In a dosing pump, a ball screw turns at up to 600 rev/min in two angular contact bearings, and a ring is needed between those bearings and their lock nut. Measured up from the screw's shoulder, the 6 mm journal carries the bearings from 0 to 12 mm; their inner rings are 10 mm outside. The bearings sit in a bracket whose upper face is at 15.3 mm, with a 14 mm hole through it. The nut is M6 x 0.75, 10 mm across flats and 3 mm high, on a thread that runs from 14 to 19 mm. A spanner must reach it. Dosing thrust goes into the shoulder, so the ring takes only the nut's clamping force and the light pull of refilling. The machine is dry here. We build 300 pumps a year with one ring each.

Without a ring the nut would sit down inside the bracket's hole, where no spanner fits. A length of 4 mm puts its underside at 16 mm, 0.7 mm above the bracket, and its full height still lies on the thread.

The outside is 8 mm. That bears on the inner ring alone and leaves 3 mm a side in the hole. The bore is 6.1 mm, so the ring slides over the journal and its faces, not its bore, set how it sits. The wall is 0.95 mm, which gives 21 mm² of face.

Both faces have to be parallel to each other or the nut would tilt the bearings. The ring is therefore turned from 303 bar, which cuts cleanly and needs no plating, and is faced to length.

The part in FreeCAD (millimetres):

```python
"""Pump spacer. Its lower face is at z = 0, which is 12 mm above the screw's shoulder."""

import FreeCAD as App
import Part
from FreeCAD import Vector

SPACER_PLAY = 0.1

bore, d, length = 6, 8, 4

body = Part.makeCylinder(d / 2, length)
hole = Part.makeCylinder((bore + SPACER_PLAY) / 2, length + 2, Vector(0, 0, -1))

result = body.cut(hole)
Part.show(result)
```
